- Job: a coloured emblem on the front of a toy robot's pelvis.
- Datum: the point midway between two locating holes, on the face that carries the badge.
- That face is flat white ABS and leans forward 15.6° from plumb, its top foremost.
- The holes are 13 mm apart and 2.4 mm across. They run level, not square to the face, right through 3.5 mm of ABS into the hollow pelvis.
- The flat reaches 7 mm up and 10 mm down from the datum. It is 24 mm wide at the top and 25 mm wide at 9 mm below the datum.
- A child may pull at it with 70 N. It must not come off.
- Indoor use; 100,000 a year.

The badge is ABS like the face under it, so solvent cement can join the two. It is moulded in its own colour, which saves painting.

The outline is 22.6 mm wide and 14.1 mm high, notched above and below, and leaves a margin of the flat showing all round. It covers about 230 mm², so a 70 N pull puts only 70 / 230 = 0.3 MPa on the cement.

It is 1.13 mm thick, measured square to the face, and its outer edge is cut back 0.4 mm so that fingernails find little to lift. The back follows the 15.6° lean. Two pegs of 2.25 mm, 3.5 mm long, run level like their holes, with 0.15 mm of play and a lead-in. They only place the badge; the cement carries the load.

The model, in CadQuery:

```python
"""Badge. X runs to the robot's left, Y to its back and Z up. The brief's datum lies at (0, -19.6, 147); y = 0 is the seam between the torso's front and rear shells."""

import cadquery as cq

PANEL = 0.8  # how far raised panels stand out
SLIP = 0.15  # locating pegs and pins, on the diameter
PEG_D = 2.4
PEG_H = 3.5
SIDES = (1, -1)
PELVIS_X = 18.6
PELVIS = [(124, 10.5, 4.5, 5), (126, 15, 8.3, 9), (130.5, 17.8, 12.5, 14.5), (137, 18.5, 16, 18.5), (147, PELVIS_X, 18.8, 20), (156.3, PELVIS_X, 21.4, 20)]  # z, half width, front, rear
BADGE = [(3, 150.8), (4.5, 152.8), (8.8, 152.8), (11.3, 148.3), (8.3, 138.7), (4.3, 138.7), (3.3, 143)]
BADGE_T, BADGE_PEG = 1.2, (6.5, 147)


def moved_in(points, gap):
    """An anticlockwise polygon with each side moved inward by the gap."""
    points = [cq.Vector(*p) for p in points]
    sides = [(b - a).normalized() for a, b in zip(points, points[1:] + points[:1])]
    normals = [cq.Vector(0, 0, 1).cross(side) for side in sides]
    return [p + (m + n) * (gap / (1 + m.dot(n))) for p, m, n in zip(points, normals[-1:] + normals, normals)]


def slab(points, levels, base):
    """An outline of (x, z) points lofted forward through levels of (h, inset), counted from the height base."""
    wires = []
    for h, inset in levels:
        ring = [cq.Vector(p.x, -h - base(p.y), p.y) for p in moved_in(points, inset)]
        wires.append(cq.Wire.makePolygon(ring, close=True))
    return cq.Workplane(obj=cq.Solid.makeLoft(wires, True))


def both_sides(points):
    """The anticlockwise outline of which points are the right half, from top to bottom."""
    return [*((-x, z) for x, z in points), *points[::-1]]


def peg(at, long=PEG_H, root=0.5):
    """A peg that slips toward Y into a hole of PEG_D, with a lead-in. It only locates."""
    r, r_end = (PEG_D - SLIP) / 2, (PEG_D - 0.7) / 2
    return (
        cq.Workplane("XY", origin=at)
        .polyline([(0, -root), (r, -root), (r, long - 0.4), (r_end, long), (0, long)])
        .close()
        .revolve(360, (0, 0), (0, 1))
    )


def codpiece_face(z):
    """How far the flat under the badge lies ahead of the seam."""
    (z0, _, y0, _), (z1, _, y1, _) = PELVIS[3], PELVIS[-1]
    return PANEL + y0 + (y1 - y0) * (z - z0) / (z1 - z0)


badge = slab(both_sides(BADGE), [(0.03, 0), (BADGE_T - 0.4, 0.05), (BADGE_T, 0.4)], base=codpiece_face)
for s in SIDES:
    badge = badge.union(peg((s * BADGE_PEG[0], -codpiece_face(BADGE_PEG[1]), BADGE_PEG[1]), root=0.6))

result = badge
```
